- Mounting plate on top of a moving steel frame; it carries a 3200 kg payload outdoors.
- Datum: the plate's centre; angles anticlockwise from +x.
- Payload ring: 24 M16 screws on 900 mm, every 15° from 0°; two 16 mm dowels on 960 mm at 7.5° and 172.5°; an 800 mm clear opening.
- Frame below, 100 mm box tubes. At 30°, 150° and 270° their flat tops lie 501–569 and 719–787 mm from the centre; at 90°, 210° and 330°, 681–749 mm.
- A collar of 800 mm bore and 10 mm wall is welded under the opening.
- The payload's screws may come out below but must miss the tubes, whose nearest sides are 485 mm from the centre.
- Load: 63.4 kN downward at peak heave.
- 12 a year.

The payload's screws need their thread in the plate itself, which settles the thickness: 20 mm gives an M16 1.25 diameters of thread. Shared by 24 screws, the 63.4 kN peak is 2.6 kN at each place.

The plate is S355, like the frame, so it can be welded to the tubes. It is laser cut, with the threads and dowel holes finished afterwards. Twelve a year need nothing more.

The outline is six-sided, to follow the tubes. Three edges lie 745 mm from the centre, 26 mm onto the flats of the outer tubes, which leaves room for a weld outside. The other three lie at 757 mm, just over the rounded corners of their tubes, where the hollow under the edge takes the bead.

The M16 holes go right through. Their outer edges are 458 mm from the centre, so a long payload screw passes 27 mm clear of the nearest tube.

The part in build123d (millimetres):

```python
"""Deck."""

import math
from build123d import *

def sin(angle):
    return math.sin(math.radians(angle))


def cos(angle):
    return math.cos(math.radians(angle))


def on_circle(d, angles, centre=(0, 0)):
    return [(centre[0] + d / 2 * cos(a), centre[1] + d / 2 * sin(a)) for a in angles]


BOX_R = 16
CROSS_R = 765
DECK_R = 745
DECK_T = 20
OPENING_D = 800
DECK_TAPS, DECK_DOWELS, DECK_DOWEL_D = on_circle(900, range(0, 360, 15)), on_circle(960, (7.5, 172.5)), 16  # for the payload, which the dowels let on one way only

with BuildPart() as deck:
    with BuildSketch():
        RegularPolygon(DECK_R, 3, major_radius=False, rotation=90)
        RegularPolygon(CROSS_R - BOX_R / 2, 3, major_radius=False, rotation=-90, mode=Mode.INTERSECT)
    extrude(amount=DECK_T)
    Hole(OPENING_D / 2)
    with Locations(*DECK_TAPS):
        Hole(16 / 2)
    with Locations(*DECK_DOWELS):
        Hole(DECK_DOWEL_D / 2)

result = deck.part
```
